A wire feeder rides behind the elbow of a welding arm, and this part carries it. Datum: the elbow axis, with x forward and z up.

- Mounting face at x −57, looking rearward, with M6 threads at z 114, y 0 and 22.
- The feeder stands on a 100 x 70 mm insulating plate, whose underside is at z 135. Its M6 screws are at x −165 and −235, y 0, in insulating bushes of 9 mm diameter.
- A belt cover reaches back to x −83 and down to z 126. It must come off 30 mm rearward.
- A cable loop rolls past on the right. Keep y below −12 free from x −57 to −125.
- The feeder weighs 3.2 kg, centred at x −200, and sees 3 g in fast moves.
- Yearly need: 40.

The feeder must sit behind a cover that has to come off, so the support goes underneath it. One laser-cut strip of 4 mm S235 with three bends does this: down the mounting face, back under the cover at z 96, then up a slope to the shelf. The slope leaves the cover about 35 mm of travel.

The shelf is 76 mm wide, a little more than the insulating plate. Toward the arm the strip narrows to 50 mm, cut back on the right only, which clears the cable loop. The inner corner has an 8 mm radius.

The narrow part carries the most. At 3 g the feeder weighs 94 N, 143 mm from the mounting face, which makes 13.5 N m. On 50 x 4 mm that is about 100 MPa, under half the yield stress.

The shelf holes are 9 mm, for the insulating bushes.

CAD program (FreeCAD, mm):

```python
"""Feeder bracket."""

import math
import FreeCAD as App
import Part
from FreeCAD import Vector

X, Y, Z = Vector(1, 0, 0), Vector(0, 1, 0), Vector(0, 0, 1)
CLEAR = {3: 3.4, 4: 4.5, 5: 5.5, 6: 6.6, 8: 9, 10: 11, 12: 13.5, 16: 18}
ELBOW_OFFSET = 200
J4_BACK = -45
J4_PLATE_T = 12
FEEDER_X = -200
FEEDER_SHELF = 138
FEEDER_PITCH = 70
FEEDER_SCREWS, FEEDER_TAB, FEEDER_INSULATOR, FEEDER_BUSH = (0, 22), 86, (100, 70, 3), (9, 16, 3)
FEEDER_BRACKET_W, FEEDER_RELIEF = 76, (-134, -12)  # the strip is cut back to this corner, so that the cable loop passes on its right


def drill(places, d, depth, way):
    return [Part.makeCylinder(d / 2, depth, place, way) for place in places]


def rounded(points, radii):
    """A flat face with straight sides; each corner has its own radius, 0 for a sharp one."""
    starts, mids, ends = [], [], []
    for k, (p, r) in enumerate(zip(points, radii)):
        a = (points[k - 1] - p).normalize()
        b = (points[(k + 1) % len(points)] - p).normalize()
        angle = a.getAngle(b) / 2
        starts.append(p + a * (r / math.tan(angle)))
        mids.append(p + (a + b).normalize() * (r / math.sin(angle) - r))
        ends.append(p + b * (r / math.tan(angle)))
    edges = []
    for k, r in enumerate(radii):
        edges.append(Part.LineSegment(ends[k - 1], starts[k]).toShape())
        if r:
            edges.append(Part.Arc(starts[k], mids[k], ends[k]).toShape())
    return Part.Face(Part.Wire(edges))


def folded(path, t, r, y):
    """The section of a sheet bent along a path; the sheet lies to the path's left, and r is the inner radius."""
    points = [Vector(x, y, z) for x, z in path]
    ways = [(b - a).normalize() for a, b in zip(points, points[1:])]
    lefts = [w.cross(Y) for w in ways]
    mitres = [lefts[0], *((a + b) * (1 / (1 + a.dot(b))) for a, b in zip(lefts, lefts[1:])), lefts[-1]]
    backs = [p + m * t for p, m in zip(points, mitres)]
    front_radii, back_radii = [0], [0]
    for left, way in zip(lefts, ways[1:]):
        outer, inner = (front_radii, back_radii) if left.dot(way) > 0 else (back_radii, front_radii)
        outer.append(r + t)
        inner.append(r)
    front_radii.append(0)
    back_radii.append(0)
    return rounded(points + backs[::-1], front_radii + back_radii[::-1])


FEEDER_SEATS = [(x, FEEDER_TAB) for x in FEEDER_SCREWS]
FEEDER_BRACKET_T = 4


def make_feeder_bracket():
    """Drawn in the elbow's frame: it hangs on the mounting face and carries the feeder behind the belt cover."""
    back, t, tab, top = J4_BACK - J4_PLATE_T, FEEDER_BRACKET_T, ELBOW_OFFSET - FEEDER_TAB, FEEDER_SHELF - FEEDER_INSULATOR[2]
    half, (corner, edge) = FEEDER_BRACKET_W / 2, FEEDER_RELIEF
    path = [(back, tab + 9), (back, tab - 18), (back - 48, tab - 18), (back - 69, top - t), (FEEDER_X - 50, top - t)][::-1]
    bracket = folded(path, t, t, half).extrude(Y * -FEEDER_BRACKET_W)
    outline = [(back, -half), (back, edge), (corner, edge), (FEEDER_X + FEEDER_INSULATOR[0] / 2, -half)]
    relief = rounded([Vector(x, y, 0) for x, y in outline], [0, 0, 8, 0]).extrude(Z * top)
    holes = drill([Vector(back - t, y, ELBOW_OFFSET - z) for y, z in FEEDER_SEATS], CLEAR[6], t, X)
    holes += drill(feeder_holes(Vector(FEEDER_X, 0, top)), FEEDER_BUSH[0], t, -Z)
    return bracket.cut(relief).cut(holes)


def feeder_holes(face):
    return [face + Vector(x, 0, 0) for x in (-FEEDER_PITCH / 2, FEEDER_PITCH / 2)]


result = make_feeder_bracket()
Part.show(result)
```
